This panel closes the left side of a soldering machine's fume hood. Positions are from the hood's front (y) and the bench (z).
- The frame's opening runs from y = 30 to 465 and z = 197 to 877.
- Fixing blocks with M5 threads stand 12 inside its edges: at y = 97.5, 247.5 and 397.5 above and below, and at z = 213, 429, 645 and 861 in front and behind.
- A small steel plate with M4 threads is screwed on at y = 315 and 355, z = 502.
- The operator must see the work.
- A hand must reach the parked carriage from outside: an opening of at least 180 x 300, within y = 100 to 300 and z = 510 to 840.
- A person may lean on it with 100 N.
- The room warms by up to 15 °C in a day. 300 a year.

Seeing the work asks for a clear sheet, and acrylic can be cut by laser with its window and holes in one go. The panel is 433 x 678, 1 mm short of the frame on every side.

The window is 188 x 315. Its corners have a 12 mm radius, since acrylic cracks from sharp inner corners.

I check 4 mm thickness at the window's front edge, 66 mm from the row of screws. If a strip 130 wide carries the 100 N, its modulus is 347 mm3, and the stress 6,600 / 347 = 19 MPa. The window's rear edge is farther from its screws, 157 mm. Even if a strip no wider carried the load there, the stress would be 15,700 / 347 = 45 MPa. Acrylic breaks at about 70.

The fourteen M5 holes are 5.5 mm. Acrylic grows more than the aluminium frame: over the 384 mm from the middle to the farthest holes and 15 °C, about 0.27 mm more. The holes give 0.25 mm, and the last 0.02 mm hardly strains the sheet. Two holes of 4.5 mm take the plate.

CAD program (CadQuery, mm):

```python
"""Left panel. x = 0 is its inner face."""

import cadquery as cq

CLEAR = {3: 3.4, 4: 4.5, 5: 5.5, 6: 6.6, 8: 9}

HOOD_D = 495
HOOD_LOW = 167
HOOD_H = 740
PROFILE = 30
PANEL_T = 4
HOOD_TOP = HOOD_LOW + HOOD_H
HOOD_MID = HOOD_D / 2
OPEN_Z = (HOOD_LOW + PROFILE, HOOD_TOP - PROFILE)
OPEN_Y = (PROFILE, HOOD_D - PROFILE)
OPEN_W, OPEN_H = OPEN_Y[1] - OPEN_Y[0], OPEN_Z[1] - OPEN_Z[0]
BLOCK_HOLE = 12
WINDOW_Y, WINDOW_Z = (108, 296), (520, 835)
SPLICE_Y, SPLICE_Z, SPLICE_SCREWS = 335, 502, (-20, 20)

middle = cq.Workplane("YZ", origin=(0, HOOD_MID, sum(OPEN_Z) / 2))

window = (
    cq.Workplane("YZ", origin=(0, sum(WINDOW_Y) / 2, sum(WINDOW_Z) / 2))
    .rect(WINDOW_Y[1] - WINDOW_Y[0], WINDOW_Z[1] - WINDOW_Z[0])
    .extrude(-PANEL_T)
    .edges("|X")
    .fillet(12)
)

panel = (
    cq.Workplane("YZ", origin=(0, HOOD_MID, sum(OPEN_Z) / 2))
    .rect(OPEN_W - 2, OPEN_H - 2)
    .extrude(-PANEL_T)
    .edges("|X")
    .fillet(2)
    .cut(window)
)

# block screws: low and high rows, then front and rear columns
panel = (
    panel.copyWorkplane(middle)
    .rarray(150, OPEN_H - 2 * BLOCK_HOLE, 3, 2)
    .hole(CLEAR[5])
    .copyWorkplane(middle)
    .rarray(OPEN_W - 2 * BLOCK_HOLE, 216, 2, 4)
    .hole(CLEAR[5])
)

# splice screws
panel = (
    panel.copyWorkplane(cq.Workplane("YZ"))
    .pushPoints([(SPLICE_Y + y, SPLICE_Z) for y in SPLICE_SCREWS])
    .hole(CLEAR[4])
)

result = panel
```
